A small aluminium electronics case, screwed shut at four corners, has to keep out hose water to IP66. I want its seal.

The base has a flat face with an upright rim, 114.6 x 66.6 mm outside with 2.8 mm corner radii, and 5 mm high. The cover goes over the rim. Its flat flange is 123 x 75 mm outside, with 7 mm corner radii, and stops 2 mm above the base's face when the screws are tight. The screws are inside the rim, so none passes through the seal. The cover is thin and must not bow between them. The case is opened only for repair. It sees damp, dust and traces of farm chemicals. Quantity: 20,000 a year.

With screws only near the corners, a hard rubber would bow the cover, so the seal must be soft. Closed-cell EPDM foam gives way easily, takes up no water and stands the weather.

I make it 3 mm thick. The 2 mm gap then squeezes it by a third, set by the case and not by the screws' torque.

In plan it is a closed frame, 123 x 75 mm outside to match the flange and 114.8 x 66.8 mm inside. That leaves 0.1 mm a side round the rim, which locates it without glue, and a sealing width of 4.1 mm. The corners are rounded to follow both parts. It is flat and of one thickness, so a steel-rule die cuts it from sheet in one piece, without a joint that could leak.

CAD program (build123d, mm):

```python
"""Computer gasket."""

import math
from build123d import *

ADD = Mode.ADD


def tan(angle):
    return math.tan(math.radians(angle))


def turned_over(face):
    return -face if face.inner_wires() else Face(Wire([edge.reversed() for edge in reversed(face.outer_wire().order_edges())]))


def outline(points, radius=0):
    """A polygon with round corners; a third number is that corner's own radius."""
    corners = []
    for last, p, following in zip(points[-1:] + points, points, points[1:] + points[:1]):
        r, at = p[2] if len(p) > 2 else radius, Vector(p[:2])
        back, on = ((Vector(q[:2]) - at).normalized() for q in (last, following))
        lead = r / tan(back.get_angle(on) / 2) if r else 0
        corners.append((at + back * lead, at + on * lead, -back))
    edges = []
    for (start, end, way), following in zip(corners, corners[1:] + corners[:1]):
        edges += [Edge.make_tangent_arc(start, way, end)] if start != end else []
        edges += [Edge.make_line(end, following[0])] if end != following[0] else []
    face = Face(Wire(edges))
    return face if face.normal_at().Z > 0 else turned_over(face)


def rect(x0, x1, y0, y1, radius=0):
    return outline([(x0, y0), (x1, y0), (x1, y1), (x0, y1)], radius)


def pad(sketch, z0, z1, draft=1.0, on=Plane.XY, mode=ADD):
    """Draws the sketch from height z0 to z1, narrowing by the draft angle."""
    way = math.copysign(1, z1 - z0)
    faces = [(face if face.normal_at().Z * way > 0 else turned_over(face)).moved(on.location * Pos(0, 0, z0)) for face in sketch.faces()]
    return extrude(faces, abs(z1 - z0), on.z_dir * way, taper=draft, mode=mode)


COMPUTER_BOARD = (112, 64)
COMPUTER_GASKET_T = 3


def round_board(margin):
    x, y = (size / 2 + margin for size in COMPUTER_BOARD)
    return rect(-x, x, -y, y, max(margin + 1.5, 1))


def computer_gasket_plan():
    return round_board(5.5) - round_board(1.4)


with BuildPart() as p:
    pad(computer_gasket_plan(), 0, COMPUTER_GASKET_T, 0)

result = p.part
```
